A tracked robot runs on pairs of wheel discs, one each side of the track's guide horns. The same rotating axle joins the discs of the road wheels and of the front idlers. Distances are from its middle, alike on both ends.
- Bearings 6204 (20 × 47 × 14) lie from 18 to 32.
- Each disc has a 20 mm bore; its boss lies from 32 to 44.
- An M16 lock nut, 19.6 high, bears on the disc at 44.
- A cover's floor is at 65.5.
- Worst load: 6.4 kN on an idler pair at peak track pull, half on each disc, acting 55 out.
- The hub's bore between the bearings is 41.
- Discs must come off without disturbing the bearings.
- 1,000 a year.

Each disc loads the axle with 3.2 kN, 30 mm outside the bearing's middle: 96 Nm. In a 20 mm section that is about 122 MPa, and it reverses every turn, with a step right beside it. That asks for 42CrMo4, not plain steel. The axle is turned and zinc plated.

A collar of 26 between the bearings backs both inner rings. Each nut then clamps disc, inner ring and collar into one stack, so the discs need no keys.

The bearing seats are 20.01, a light press. From 32 outward the diameter is 19.96, so a disc slides off by hand while the bearing stays. That seat ends at 41, 3 short of the boss's outer face, so the nut always meets the disc first. A relief of 13 leads to the M16 thread. The ends stand at 65: 1.4 beyond the nuts, and 0.5 inside the cover.

CAD program (FreeCAD, mm):

```python
"""Wheel axle."""

import math
import FreeCAD as App
import Part
from FreeCAD import Vector

HUB_HALF = 32
DISC_NUT = 44
BEARING_PRESS = 0.01
SLIP = 0.04
PITCH = {3: 0.5, 4: 0.7, 5: 0.8, 6: 1, 8: 1.25, 10: 1.5, 12: 1.75, 16: 2, 20: 2.5}
LOCK_NUTS = {6: (5.2, 7), 10: (8.4, 11.4), 12: (10.8, 14.4), 16: (14.8, 19.6)}  # height of the hexagon, and in all
BEARINGS = {"6001": (12, 28, 8), "6002": (15, 32, 9), "6204": (20, 47, 14), "6208": (40, 80, 18), "6818": (90, 115, 13), "K09013": (90, 116, 13)}


def turned(*points):
    """The half section of a turned piece through (diameter, z), or (diameter, z, chamfer)."""
    spots, path = [Vector(p[0] / 2, 0, p[1]) for p in points], []
    for k, point in enumerate(points):
        ways = [(spots[j % len(spots)] - spots[k]).normalize() for j in (k - 1, k + 1)]
        path += [spots[k] + way * point[2] for way in ways] if len(point) > 2 else [spots[k]]
    return Part.Face(Part.makePolygon(path + path[:1]))


size = "6204"
collar = 26
thread = 16

d, _, width = BEARINGS[size]
neck, step, end = DISC_NUT - 3, HUB_HALF - width, DISC_NUT + math.ceil(LOCK_NUTS[thread][1]) + 1
half = [(collar, step, 0.5), (d + BEARING_PRESS, step), (d + BEARING_PRESS, HUB_HALF - 1), (d - SLIP, HUB_HALF), (d - SLIP, neck, 0.5)]
half += [(thread - 1.5 * PITCH[thread], neck), (thread - 1.5 * PITCH[thread], DISC_NUT), (thread, DISC_NUT), (thread, end, 1.2), (0, end)]
section = turned(*[(p[0], -p[1], *p[2:]) for p in half[::-1]], *half)

result = section.revolve(Vector(0, 0, 0), Vector(0, 0, 1), 360)
Part.show(result)
```
